This piece centres a typewriter's type wheel on its motor shaft. Take the wheel's back face as zero and forward as positive. The wheel has an 8.3 mm bore and is pushed on by hand with up to 40 N; it may be knocked sideways with 20 N. The shaft's seat is 4.515 to 4.520 mm from −8.0 to −0.3 mm, behind it a 45° cone rises to 5 mm, and in front it is 4.47 mm up to 4.2 mm. Behind the wheel's plane come a plastic disc with a 6.95 mm bore, which has to be squeezed slightly from its free 1.2 mm, and a steel arm 1.2 mm thick with a 7 mm H6 bore. The arm passes 85 mNm to the wheel and must never work loose. The motor's front face is at −11.8 mm. Output is 100,000 a year.

Everything here is round and must run true to the bore, so I turn it from bright-drawn S355 and cut bore and seat in one chucking. Nickel keeps rust off.

The 4.5 mm H6 bore is 0.007 to 0.020 mm tight over 7.7 mm of shaft. At the loosest, with 3 µm lost to roughness, it holds about 1.2 N m, fourteen times the torque, so no key is needed. A 0.3 mm chamfer stops on the shaft's cone and sets the depth. The sleeve is 6.6 mm across; at the tightest fit the inside of its wall yields a little, which I accept for a hub that is fitted once.

Disc and arm share a 7.03 mm seat, 2.37 mm long, which squeezes the disc by 0.03 mm. A lip staked out to 7.7 mm locks the arm. In front, an 8.2 mm land 1.4 mm long centres the wheel, and a rounded tip narrowing to 6.2 mm leads it on.

The part in CadQuery (millimetres):

```python
"""Hub nose."""

import cadquery as cq

LEAD_IN = 0.3
HUB_BORE = 4.5
BORE_CHAMFER = 0.3
NOSE_D, NOSE_STEP, NECK_D, NECK_END, TIP_D, TIP_SINK, NOSE_H, NOSE_R = 8.2, 1.4, 7.8, 3, 6.2, 5.7, 4.6, 3
SEAT_D, SEAT_PRESS, COLLAR_D, COLLAR_L = 7, 0.03, 6.6, 8.3  # the arm's fit is H6/p7
DISC_T = 1.2
DISC_NIP = 0.03
ARM_T = 1.2
LIP_D, LIP_H = 7.7, 0.4  # staked over the arm
SEAT_L = DISC_T - DISC_NIP + ARM_T


def nose_profile():
    """Outside of the nose from the shoulder to the start of its rounded tip, as (radius, z)."""
    return [(NOSE_D / 2, 0), (NOSE_D / 2, NOSE_STEP), (NECK_D / 2, NOSE_STEP), (NECK_D / 2, NECK_END)]


def collar_profile(staked):
    """Outside of the collar and of the seat for disc and arm, from the rear end to the shoulder. Before staking, the lip's metal lengthens the seat."""
    collar, seat, lip = COLLAR_D / 2, (SEAT_D + SEAT_PRESS) / 2, LIP_D / 2
    end = -SEAT_L - LIP_H * (lip ** 2 - collar ** 2) / (seat ** 2 - collar ** 2)
    middle = [(collar, -SEAT_L - LIP_H), (lip, -SEAT_L - LIP_H), (lip, -SEAT_L), (seat, -SEAT_L)] if staked else [(collar, end - LEAD_IN), (seat, end + LEAD_IN)]
    return [(collar - LEAD_IN, -COLLAR_L), (collar, LEAD_IN - COLLAR_L), *middle, (seat, 0)]


staked = True

nose = (
    cq.Workplane("XZ")
    .polyline([(0, NOSE_H), (0, -COLLAR_L), *collar_profile(staked), *nose_profile()])
    .radiusArc((TIP_D / 2, NOSE_H), -NOSE_R)
    .close()
    .revolve(360, (0, 0, 0), (0, 1, 0))
    .faces(">Z")
    .workplane()
    .cskHole(HUB_BORE, TIP_SINK, 90)
)
nose = nose.faces("<Z").edges(cq.selectors.RadiusNthSelector(0)).chamfer(BORE_CHAMFER)

result = nose
```
